Behind the condenser of a wall-hung air conditioner, room air rises to a fan. This upright closes the left side of that passage. It also carries the left ends of the condenser, about 5 kg, and of the bulkhead, which holds a 2.3 kg fan running at 2,500 rpm.

In mm, with x leftward from the unit's centre, z from its bottom, and depth forward from the partition:
- Partition, depth 0: screws at x 219, z 420 to 1020 by 200, driven from the front into the frame behind.
- Condenser, seated at depth 59: screws at x 198, z 433 and 757.
- Bulkhead, same plane: x 198, z 791 to 1019 by 57. Its lid turns back over the passage at z 1045, with a 1.5 inside bend.
- Lead clip, same plane: x 198, z 412.
- A foam block, x 175.7 to 211.7, z 425 to 437, must press against the upright.
- The cover's inner face is at x 228.8.

Dusty air at about 47 °C. 2,000 a year.

Two parallel seats, 59 mm apart, and a closed wall between them make a Z section. I laser-cut it from 1.21 mm galvanised sheet and bend it twice.

The rear flange turns outward and the front one inward. Both rows of screws can then be driven from the front: a front flange turned outward would cover the partition's screws.

The web's inner face is at x 210.8, so it squeezes the foam block by 0.9 mm and shuts that corner. The front flange is 24 mm wide and gives the condenser's foot a broad seat.

The rail runs from z 407 to 1042. The lower end just takes in the lead clip's screw. The upper end stops 3 mm under the bulkhead's lid, clear of its bend.

Holes in the front flange are 3.2 mm pilots, in which 4.2 mm tapping screws cut their own thread. Those in the rear flange are 5 mm, because these screws bite in the frame behind.

CAD program (FreeCAD, mm):

```python
"""Left rail. y = 0 lies on the unit's mounting face, 120.91 behind the partition's front, and -y points forward; left is -x; z = 0 lies 407 above the unit's bottom."""

import FreeCAD as App
import Part
from FreeCAD import Vector

THIN = 0.91
SHEET = 1.21
BEND_R = 1.5
WIDE_HOLE, PILOT = 5, 3.2  # clearance and pilot for ST4.2 screws
WIDTH = 460
HALF = WIDTH / 2
GRILLE_Z = 595
NUT_M5 = dict(d=5, hole=7, head=10, head_t=1, length=12, thread=5.5)  # blind rivet nuts
CHASSIS_HALF = HALF - SHEET - NUT_M5["head_t"]
DUCT_DEPTH = 120
LIP_SCREW_X = 219
RAIL_DEPTH, RAIL_WEB_X, RAIL_LIP_X, RAIL_SCREW_X, RAIL_Z, RAIL_TOP = 180, 212, 188, 198, 407, 1042
PARTITION_SCREW_ZS, BULKHEAD_SCREW_ZS = (420, 620, 820, 1020), (791, 848, 905, 962, 1019)
EAR_Z = 162
RAIL_CLIP_Z = 412


def folded(points, t, radius=BEND_R):
    """Section of a bent sheet. The points run along one face, with the metal on their left."""
    points = [Vector(x, y, 0) for x, y in points]
    ways = [(b - a).normalize() for a, b in zip(points, points[1:])]
    lefts = [Vector(-w.y, w.x, 0) for w in ways]
    sides = []
    for face in (0, t):
        side = []
        here = points[0] + lefts[0] * face
        for corner, a, b in zip(points[1:], lefts, lefts[1:]):
            to_centre = radius + t if a.cross(b).z > 0 else -radius
            centre, r = corner + (a + b) * (to_centre / (1 + a.dot(b))), face - to_centre
            start, middle, end = centre + a * r, centre + (a + b).normalize() * r, centre + b * r
            side.append(Part.LineSegment(here, start).toShape())
            side.append(Part.Arc(start, middle, end).toShape())
            here = end
        side.append(Part.LineSegment(here, points[-1] + lefts[-1] * face).toShape())
        sides.append(side)
    first, last = [Part.LineSegment(points[k], points[k] + lefts[k] * t).toShape() for k in (0, -1)]
    return Part.Face(Part.Wire(sides[0] + [last] + sides[1][::-1] + [first]))


def holes(depth, points, d):
    """Drills through the sheet whose front face is so far before the mounting face."""
    return [Part.makeCylinder(d / 2, SHEET + 2, Vector(x, -depth - 1, z), Vector(0, 1, 0)) for x, z in points]


def make_right_rail():
    """A Z section that walls the room fan's suction side and carries condenser and bulkhead; z = 0 at its foot."""
    seat = DUCT_DEPTH + THIN + SHEET
    lip_zs = (RAIL_CLIP_Z, GRILLE_Z - EAR_Z, GRILLE_Z + EAR_Z, *BULKHEAD_SCREW_ZS)
    section = folded([(RAIL_LIP_X, -RAIL_DEPTH), (RAIL_WEB_X, -RAIL_DEPTH), (RAIL_WEB_X, -seat), (CHASSIS_HALF, -seat)], SHEET)
    rail = section.extrude(Vector(0, 0, RAIL_TOP - RAIL_Z))
    rail = rail.cut(holes(seat, [(LIP_SCREW_X, z - RAIL_Z) for z in PARTITION_SCREW_ZS], WIDE_HOLE))
    return rail.cut(holes(RAIL_DEPTH, [(RAIL_SCREW_X, z - RAIL_Z) for z in lip_zs], PILOT))


result = make_right_rail().mirror(Vector(0, 0, 0), Vector(1, 0, 0))
Part.show(result)
```
